The driver's cab hangs from its roof under one of the crane's girders. Please design the roof.

Datum is its centre, with x along the bridge and y outward. The cab's 3 mm walls measure 3300 x 1980 mm outside and stand under the roof's edges. The girder's flat underside covers the roof from its inner edge out to y = 260 mm. The cab weighs about 1.5 t with its driver.

A ladder comes up through the roof at x = 720, y = 370 mm. It is 470 mm wide and 60 mm deep, and the driver climbs on its outer side. It leads to a platform hatch, 620 mm square, centred above x = 720, y = 645 mm. A 100 kg fitter may stand on the part beyond the girder. Four a year.

A single flat plate does the whole job: it closes the cab, joins the walls and is welded to the girder above. The cab's centre lies inside the girder's width, so the 15 kN hangs from the weld without tipping about its edge.

The fitter decides the thickness. Between the girder's edge and the outer wall the roof spans 730 mm. A load of 1 kN in the middle of a 500 mm strip gives 88 MPa in 5 mm plate. In 3 mm it would be 243 MPa, just past the yield of S235. So it is 5 mm S235, laser-cut to the size of the cab.

The opening is 620 mm square, straight under the platform's hatch, with 35 mm corners. It clears the ladder by 5 mm behind and leaves 555 mm in front for the climber. The 35 mm strip outside it is held by the wall.

The part in CadQuery (millimetres):

```python
"""Cab roof."""

import cadquery as cq

GIRDER_IN = 2000
LADDER_X = 13820
HATCH_SIZE, HATCH_Y = 620, 3635
CAB_X, CAB_LENGTH, CAB_WIDTH, CAB_ROOF_T = 13100, 3300, 1980, 5

CAB_Y = GIRDER_IN + CAB_WIDTH / 2

opening = (
    cq.Workplane("XY")
    .box(HATCH_SIZE, HATCH_SIZE, CAB_ROOF_T)
    .edges("|Z")
    .fillet(35)
    .translate((LADDER_X - CAB_X, HATCH_Y - CAB_Y, 0))
)

result = cq.Workplane("XY").box(CAB_LENGTH, CAB_WIDTH, CAB_ROOF_T).cut(opening)
```
